The upper bearing of a high-speed spindle has to float: it must slide along the axis under its spring while rubber rings damp it sideways. Design the piece between bearing and rubber.

Datum is the shelf it stands on, which runs from Ø18 to the housing's Ø21.12 bore. The bearing is 19 mm outside, steel, and sits 2 to 8 mm above the shelf. Under it lies a wave spring, 18.6 outside and 15.3 inside, 1 mm high when working, pushing up with 25 N. Two O-rings, 21 mm bore and 1 mm cord, lie in housing grooves centred 3.5 and 6.5 mm up. The housing ends at 8.5 mm. Spinning parts up to Ø11.5 pass through the middle. It works in rough vacuum, 5 to 80 °C; we need 1,200 a year.

If the O-rings gripped the bearing directly, their drag would fight the 25 N spring. So they grip a thin cup, and the bearing slides on metal inside it.

The cup is Ø21 outside and 8.5 mm high, which leaves 0.06 mm all round in the housing for the rubber to work. The bore is 19.02 mm, 0.02 mm over the bearing. That clearance decides the material: an aluminium cup would open by another 0.01 mm over 40 K, while 420 stainless grows with the bearing.

A lip at the bottom, 1 mm thick with a 15 mm bore, carries the spring and clears the spindle. The wall is about 1 mm. Tapered lead-ins, 0.3 × 0.8 mm, help the cup past its O-rings and the bearing into the cup. It is turned from bar.

The part in build123d (millimetres):

```python
"""Bearing liner. The damping rings grip the liner, so the upper bearing slides freely on its spring inside it.

The shelf that the liner stands on is at z = 74, not at zero; z points up.
"""

from build123d import *

CAGE_R = 7.5
BEARING_R = 9.5
UPPER_Z = 76
SPRING_H = 1
LINER_R = 10.5
LINER_Z = 74
LINER_PLAY = 0.01
LEAD_R, LEAD_L = 0.3, 0.8  # lead-ins of seats and bores
COLUMN_TOP = 82.5


def turned(profile, *grooves):
    with BuildPart() as piece:
        with BuildSketch(Plane.XZ):
            Polygon(*profile, align=None)
            for groove in grooves:
                Polygon(*groove, align=None, mode=Mode.SUBTRACT)
        revolve(axis=Axis.Z)
    return piece.part


LINER_BORE_R = BEARING_R + LINER_PLAY
LINER_OUT = [(LINER_R - LEAD_R, LINER_Z), (LINER_R, LINER_Z + LEAD_L), (LINER_R, COLUMN_TOP)]
LINER_IN = [(LINER_BORE_R + LEAD_R, COLUMN_TOP), (LINER_BORE_R, COLUMN_TOP - LEAD_L), (LINER_BORE_R, UPPER_Z - SPRING_H),
            (CAGE_R, UPPER_Z - SPRING_H), (CAGE_R, LINER_Z)]

result = turned(LINER_OUT + LINER_IN)
```
